- Datum: ankle pitch axis, link's midplane, and the seam plane, in which the pitch axis lies. The roll axis lies 47 mm below and runs fore and aft, square to the seam.
- Purpose: front half of the link between a walking robot's left shin and foot.
- Pitch horn: disc 20 mm across, flats 17 apart, 19.4 to 22.4 from the midplane toward the other leg; four M2 threads on a 14 mm circle. An equal idler lies opposite. The seam halves both.
- Roll idler: same disc, 19.4 to 22.4 in front of the seam.
- Shin: 36.4 mm wide, radius 16.5 about the pitch axis.
- Foot drive: its upper end within 13.8 of the roll axis; rolls 20° each way.
- Foot cover: its opening's front edge lies 28.5 in front of the seam.
- Rear half: hollow posts 7 mm across at ±13, 24.6 down, end 15 in front of the seam; screws come through them.
- Loads: 22 N body weight, 1.86 N m pitch stall.
- One per robot, 10,000 robots a year.

The link carries the robot's weight at each step, and pitch stall puts 1.86 / (4 x 0.007) = 66 N on each horn screw. I mould it in PC-ABS.

The upper fork's end wall lies 17.5 mm below the pitch axis, 1 mm clear of the shin. The lower fork stops 15.6 mm above the roll axis, nearly 2 mm clear of the foot drive. About 14 mm of height remains between them for the screws.

The front cheek's face is 26.5 mm from the seam, so 2 mm stay free to the foot cover. It holds the roll idler in a pocket with two flats, backed by four ribs.

Pitch horn and idler lie in half pockets, closed by the rear half. Two of the horn's screws pass this half's inner cheek, through holes made by side cores.

The rear half's posts reach far forward, so my own bosses are short, with 1.7 mm pilots 8.5 mm deep. That keeps sink marks off the front.

The model, in CadQuery:

```python
"""Left ankle link front, upside down: from the middle of the pitch axis x points toward the other leg, y down to the roll axis, and z forward from the seam."""

import math
import cadquery as cq

ANKLE_LINK = 47
WALL = 2
RIB = 1.2
DRAFT, CORE_DRAFT = 2, 0.75  # outer faces; ribs, bosses and seats
LEAD_IN = 0.4
BOSS_D, PILOT_D, PILOT_DEPTH = 4.4, 1.7, 8.5  # for 2.2 tapping screws
WELL_BOSS_D, WELL_D, CLEAR_D = 7, 4.5, 2.4  # sunk heads of M2 and 2.2 screws
SPIGOT = 1  # a boss enters its mate so far
SERVO_FACE = 16
SERVO_PLAY = 0.2
HORN_D = 20
HORN_FLATS = 17
HORN_T = 3
HORN_PCD = 14
HORN_HOLES = [(x * HORN_PCD / 8 ** 0.5, y * HORN_PCD / 8 ** 0.5) for x in (-1, 1) for y in (-1, 1)]
CASE_HALF = SERVO_FACE + SERVO_PLAY + WALL  # a shell round a servo
CHEEK_IN = CASE_HALF + 1.2  # inner face of every fork
HORN_TOP = CHEEK_IN + HORN_T
HORN_SEAT = HORN_TOP + WALL  # heads of the horn screws
STUB_COLLAR_D = 7.5  # DIN 967 screw that keeps an idler on its stub
ANKLE_FRONT = [(0, ANKLE_LINK, 14), (-20, 23, 9), (-23, -30, 6), (23, -30, 6), (20, 23, 9)]
ANKLE_SIDE = [(80, 26.5, 0), (31, 26.5, 10), (0, 19, 0)]  # y, height, blend
ANKLE_TOP = 26.5
THROAT, ROLL_THROAT = 17.5, 15.5  # throat of the pitch fork, throat of the roll fork
LINK_EDGE, LINK_SCREW_X, LINK_HALF = 3, 13, 30
LINK_SCREW_Y = (THROAT + ANKLE_LINK - ROLL_THROAT) / 2 + 0.1  # midway between the walls of the two throats
LINK_JOIN = 15  # the bosses meet so far in front of the seam
PIN_TAPER = math.tan(math.radians(CORE_DRAFT))


def belt(circles, inset=0.0, z=0.0):
    """The outline of a belt drawn round circles (x, y, radius), moved in by inset."""
    rims = [(cq.Vector(x, y, 0), r - inset) for x, y, r in circles]
    normals = []
    for (a, ra), (b, rb) in zip(rims, rims[1:] + rims[:1]):
        turn = math.atan2((b - a).y, (b - a).x) - math.acos((ra - rb) / (b - a).Length)
        normals.append(cq.Vector(math.cos(turn), math.sin(turn), 0))
    start = rims[0][0] + normals[0] * rims[0][1]
    outline = cq.Workplane("XY", origin=(0, 0, z)).moveTo(start.x, start.y)
    for (centre, r), before, after in zip(rims[1:] + rims[:1], normals, normals[1:] + normals[:1]):
        touch = centre + before * r
        middle = centre + (before + after).normalized() * r
        leave = centre + after * r
        outline = outline.lineTo(touch.x, touch.y).threePointArc((middle.x, middle.y), (leave.x, leave.y))
    return outline.close()


def oblong(x0, x1, y0, y1, r):
    """The outline of a rectangle with round corners."""
    return [(x1 - r, y1 - r, r), (x0 + r, y1 - r, r), (x0 + r, y0 + r, r), (x1 - r, y0 + r, r)]


def pad(outline, z0, z1, inset=0.0, draft=CORE_DRAFT):
    """An outline at z0, drawn up to z1 with draft."""
    return belt(outline, inset, z0).extrude(z1 - z0, taper=draft)


def hanging(outline, z0, z1, inset=0.0, draft=CORE_DRAFT):
    """A pad that has its outline at z0 and grows toward z1: a rib under a wall, or a recess sunk from above."""
    return pad(outline, -z1, -z0, inset - (z1 - z0) * math.tan(math.radians(draft)), draft).mirror("XY")


def rib(x0, x1, y0, y1, z0=0, z1=40):
    return hanging(oblong(x0, x1, y0, y1, 0.4), z0, z1, draft=0.6)


def roof(inset=0.0):
    """All that lies under the side view; its end at the lowest y is round about the origin."""
    (back, top, _), (y, h, blend), (_, r, _) = [(y, h - inset, blend) for y, h, blend in ANKLE_SIDE]
    turn = math.atan2(h, y) + math.acos(r / math.hypot(y, h))
    stop = math.radians(180 - DRAFT)
    middle = (turn + stop) / 2
    return (
        cq.Workplane("YZ", origin=(-100, 0, 0))
        .moveTo(r * math.cos(turn), r * math.sin(turn))
        .threePointArc((r * math.cos(middle), r * math.sin(middle)), (r * math.cos(stop), r * math.sin(stop)))
        .lineTo(r / math.cos(stop), 0)
        .lineTo(back, 0)
        .lineTo(back, top)
        .lineTo(y, h)
        .close()
        .extrude(200)
        .edges(cq.selectors.NearestToPointSelector((0, y, h)))
        .fillet(blend)
    )


def link_skin(inset=0.0):
    """A half body from its front outline and its side view, rounded where the two meet."""
    half = pad(ANKLE_FRONT, 0, ANKLE_TOP + 1, inset, 1).intersect(roof(inset))
    crown = half.faces().filter(
        lambda f: abs(f.normalAt().x) < 1e-6 and f.Center().z > 0.1 and (f.normalAt().z > 0.1 or f.Center().z < 1)
    )
    return crown.edges("not |X").fillet(LINK_EDGE - inset)


def turned(profile):
    """Solids of revolution about the axes of the two link screws, from (radius, z) points."""
    return (
        cq.Workplane("XZ", origin=(LINK_SCREW_X, LINK_SCREW_Y, 0))
        .polyline(profile)
        .close()
        .revolve(360, (0, 0, 0), (0, 1, 0))
        .mirror("YZ", union=True)
    )


def boss(d, z0, z1=70):
    """Round bosses that are d across at their free end z0."""
    return turned([(0, z0), (d / 2, z0), (d / 2 + abs(z1 - z0) * PIN_TAPER, z1), (0, z1)])


def pilot(z0, depth=PILOT_DEPTH, d=PILOT_D):
    """Blind holes with a lead-in, from the face z0 upward."""
    taper = depth * PIN_TAPER / 2
    return turned([(0, z0 - 0.2), (d / 2 + 0.25, z0 - 0.2), (d / 2 + 0.25, z0), (d / 2 + taper, z0 + LEAD_IN),
                   (d / 2 - taper, z0 + depth), (0, z0 + depth)])


def along_x(radius, half_length):
    """A cylinder about the pitch axis."""
    return cq.Workplane("YZ", origin=(-half_length, 0, 0)).circle(radius).extrude(2 * half_length)


def horn_shape(z0, z1, grow=0.0, draft=0.0):
    """The outline of horn and idler: a disc with two flats."""
    r, y = HORN_D / 2 + grow, HORN_FLATS / 2 + grow
    x = math.sqrt(r ** 2 - y ** 2)
    return (
        cq.Workplane("XY", origin=(0, 0, z0))
        .moveTo(x, -y)
        .threePointArc((r, 0), (x, y))
        .lineTo(-x, y)
        .threePointArc((-r, 0), (-x, -y))
        .close()
        .extrude(z1 - z0, taper=draft)
    )


def core_pin(start, d, depth):
    """A tapered pin along x that is d across in the middle of its hole, sunk from start toward lower x."""
    x, y, z = start
    tip = d / 2 - depth / 2 * PIN_TAPER
    return cq.Solid.makeCone(tip, tip + depth * PIN_TAPER, depth, cq.Vector(x - depth, y, z), cq.Vector(1, 0, 0))


# The roll fork's cheek takes an idler in a thin ring, on four ribs
seat = horn_shape(-36, -CHEEK_IN, 1.5, CORE_DRAFT).mirror("XY").translate((0, ANKLE_LINK, 0))
# the idler's ring is left out where it would run into the wall
seat = seat.cut(
    pad(oblong(4, HORN_D, ANKLE_LINK + 0.9, ANKLE_LINK + HORN_D, 1), 0, 40, draft=0.6).mirror("YZ", union=True)
)
pocket = horn_shape(CHEEK_IN - 1, ANKLE_TOP - WALL, 0.1, CORE_DRAFT)
for turn in (0, 90, 180, 270):
    spoke = rib(HORN_PCD / 2 - 0.5, HORN_D, -0.5, 0.5, HORN_TOP)
    pocket = pocket.cut(spoke.rotate((0, 0, 0), (0, 0, 1), turn))
lead_in = horn_shape(CHEEK_IN - 0.3, CHEEK_IN + 0.4, 0.7, 45)

tie = (RIB - 0.2) / 2
ties = rib(LINK_SCREW_X - tie, LINK_SCREW_X + tie, THROAT + 1, ANKLE_LINK - ROLL_THROAT - 0.5).mirror("YZ", union=True)

# The walls behind horn and idler stand free of the throat's walls, on three ribs
backing = rib(0.05 - HORN_SEAT, HORN_SEAT - 0.05, -HORN_FLATS / 2 - RIB, HORN_FLATS / 2 + RIB)
backing = backing.cut(
    pad(oblong(-HORN_TOP - 0.15, HORN_TOP + 0.15, 0.5, HORN_FLATS / 2 + 0.1, 0.3), -2, 20).mirror("XZ", union=True)
)
web = rib(-40, 40, ANKLE_LINK - ROLL_THROAT - WALL + 0.4, ANKLE_LINK - ROLL_THROAT)

# One cheek of the roll fork, and half of each hollow cheek of the pitch fork
gap = oblong(-CHEEK_IN, CHEEK_IN, -50, THROAT, 3)
hollow = (
    link_skin(WALL)
    .cut(hanging(gap, 0, 40, -RIB - 0.1))
    .cut(backing)
    .cut(web)
    .cut(seat)
    .cut(boss(BOSS_D, LINK_JOIN))
    .cut(ties)
)
link = (
    link_skin()
    .cut(hollow)
    .cut(hanging(gap, 0, 40))
    .cut(pad(oblong(-40, 40, ANKLE_LINK - ROLL_THROAT - 0.1, 100, 2), -2, CHEEK_IN))
)

# Half the pocket of the horn and idler that lie along x and are shut in between two halves
horn_slot = pad(
    oblong(-HORN_TOP - 0.15, HORN_TOP + 0.15, -HORN_FLATS / 2 - 0.1, HORN_FLATS / 2 + 0.1, 0.3), -2, HORN_D
).intersect(along_x(HORN_D / 2 + 0.1, HORN_TOP + 1.15))
link = link.cut(horn_slot).cut(along_x(STUB_COLLAR_D / 2 + 0.3, HORN_SEAT + 0.5))

# The room that the other half's hollow bosses take beyond the seam, and the ends that enter them
foot = LINK_JOIN - SPIGOT
link = (
    link.cut(boss(WELL_BOSS_D + 0.3, LINK_JOIN, -1))
    .union(turned([(0, foot), (BOSS_D / 2 - 0.2, foot), (BOSS_D / 2 - 0.05, LINK_JOIN), (0, LINK_JOIN)]))
    .cut(pilot(foot))
    .cut(lead_in.translate((0, ANKLE_LINK, 0)))
    .cut(pocket.translate((0, ANKLE_LINK, 0)))
)

# Two of the pitch horn's four screws pass each half, in the cheek that faces the other leg
for x, d, depth in ((LINK_HALF, WELL_D, 4.8), (HORN_SEAT + 0.1, CLEAR_D, 3.5)):
    for y, z in HORN_HOLES:
        if z > 0:
            link = link.cut(cq.Workplane(obj=core_pin((x, y, z), d, depth)))

result = link
```
